Six tube buckets swing out from this part in a centrifuge rotor at 12,700 rpm. Datum: the rotor's axis and the plane of the pivots.

Requirements:
- Six pockets at 60 degrees. Each pivot line is tangential, at radius 63 mm.
- A bucket reaches 15.8 mm either way along its pivot line and 15 mm in and out, and swings outward through 90 degrees.
- Two pivot pins a bucket, fitted from the pocket: shank 7.51 mm, 11 long before its domed end, shoulder 16 mm from the bucket's middle, 0.5 fillet under it.
- Each pin pulls outward with 3.5 kN, acting 14.5 mm from the bucket's middle.
- Hub: 34.04 mm seat, tight at top speed, under a flange whose face lies 7 mm above the pivots. Three M3 screws at radius 20.5, 120 degrees apart, reach 6.2 mm in.
- Washed and autoclaved; 500 a year, without dedicated dies.

The pins set the strength. Each sits in a prong 11 mm wide and 14 thick, which leaves 6.5 x 11 mm of metal round its 7.5 mm hole. Pull gives 3,500 / 71.5 = 49 MPa, and bending 3,500 × 7 / 131 = 187. That calls for 17-4PH, aged to about 1,000 MPa yield; it also stands washing.

A blank is laser cut from aged plate, so no heat treatment follows to distort it. Outline, bore and screw holes are then milled, with inside corners of a cutter's radius.

Two prongs share each of the six arms. An arm is 8.5 x 14 mm and carries 2 × 3,500 × cos 30° / 119 = 51 MPa from the pins.

The prongs end at 71 mm. Their corners then stand 4.5 mm from the neighbouring hole's line, so a 7.5 mm reamer gets past. An 8.4 mm countersink on the pocket side clears the pin's fillet. The 34 mm bore is a 0.04 shrink fit on the hub.

The model, in build123d:

```python
"""Yoke. Six forked arms; the origin is at the height of the pivots."""

from math import cos, radians, sin, sqrt
from build123d import *

PIVOT_R, PLACES = 63, 6
YOKE_T = 14
YOKE_BORE, BORE_BEVEL = 34, 0.5  # the bevel clears the corner under the hub's flange
PITCH = 360 / PLACES
POCKET_U, POCKET_ROUND, ARM_W = 27.5, 10, 8.5
BAY_U, BAY_V, BAY_ROUND = 52, 19.5, 8
PRONG_ROOT, PRONG_TIP, PRONG_IN, PRONG_OUT, PRONG_ROUND, TIP_BEVEL = 55.5, 71, 16, 27, 1, 2
FORK_R, FORK_ROUND = 63.5, 3.5  # inside corners of a cutter's radius
SCREW_R = 20.5
SCREW_ANGLES = (30, 150, 270)
SCREW_D = 3
TAP_DRILL, TAP_DEPTH = 2.5, 9
PIN_HOLE = 7.5
PIN_SINK = 8.4
POCKETS = [Rot(0, 0, PITCH * k) * Pos(PIVOT_R, 0, 0) for k in range(PLACES)]
PIN_AXES = [pocket * Rot(side, 0, 0) for pocket in POCKETS for side in (90, -90)]  # z runs from a bucket into its prong
SCREWS = [Rot(0, 0, angle) * Pos(SCREW_R, 0, 0) for angle in SCREW_ANGLES]


def yoke_corners(place):
    """Corners (point, radius) round one pocket, anticlockwise from the floor of one fork to the next."""
    s, c = sin(radians(PITCH / 2)), cos(radians(PITCH / 2))
    side = [(POCKET_U, (POCKET_U * s - ARM_W / 2) / c, POCKET_ROUND), ((BAY_V * c + ARM_W / 2) / s, BAY_V, BAY_ROUND),
            (BAY_U, BAY_V, FORK_ROUND), (PRONG_ROOT, PRONG_IN, PRONG_ROUND), (PRONG_TIP, PRONG_IN, PRONG_ROUND),
            (PRONG_TIP, PRONG_OUT, PRONG_ROUND), ((FORK_R - PRONG_OUT * s) / c, PRONG_OUT, FORK_ROUND)]
    both = [(u, -v, r) for u, v, r in reversed(side)] + side
    return [(Vector(u, v).rotate(Axis.Z, PITCH * place), r) for u, v, r in both]


points, radii = zip(*[corner for place in range(PLACES) for corner in yoke_corners(place)])
with BuildPart() as yoke:
    with BuildSketch():
        with BuildLine():
            FilletPolyline(*points, radius=radii, close=True)
        make_face()
    extrude(amount=YOKE_T / 2, both=True)
    with Locations((0, 0, YOKE_T / 2)):
        CounterSinkHole(YOKE_BORE / 2, YOKE_BORE / 2 + BORE_BEVEL, counter_sink_angle=90)
    with PolarLocations(PRONG_TIP, PLACES), Locations(Pos(0, 0, YOKE_T / 2) * Rot(0, 45, 0)):  # bevelled prong tips
        Box(TIP_BEVEL * sqrt(2), 2 * PRONG_OUT + 2, TIP_BEVEL * sqrt(2), mode=Mode.SUBTRACT)
    with Locations(*[axis * Pos(0, 0, PRONG_IN) * Rot(180, 0, 0) for axis in PIN_AXES]):
        CounterSinkHole(PIN_HOLE / 2, PIN_SINK / 2, PRONG_OUT - PRONG_IN + 2, 90)
    with Locations(*[Pos(0, 0, YOKE_T / 2) * screw for screw in SCREWS]):
        Hole(SCREW_D / 2, TAP_DEPTH)
        Hole(TAP_DRILL / 2, YOKE_T)

result = yoke.part
```
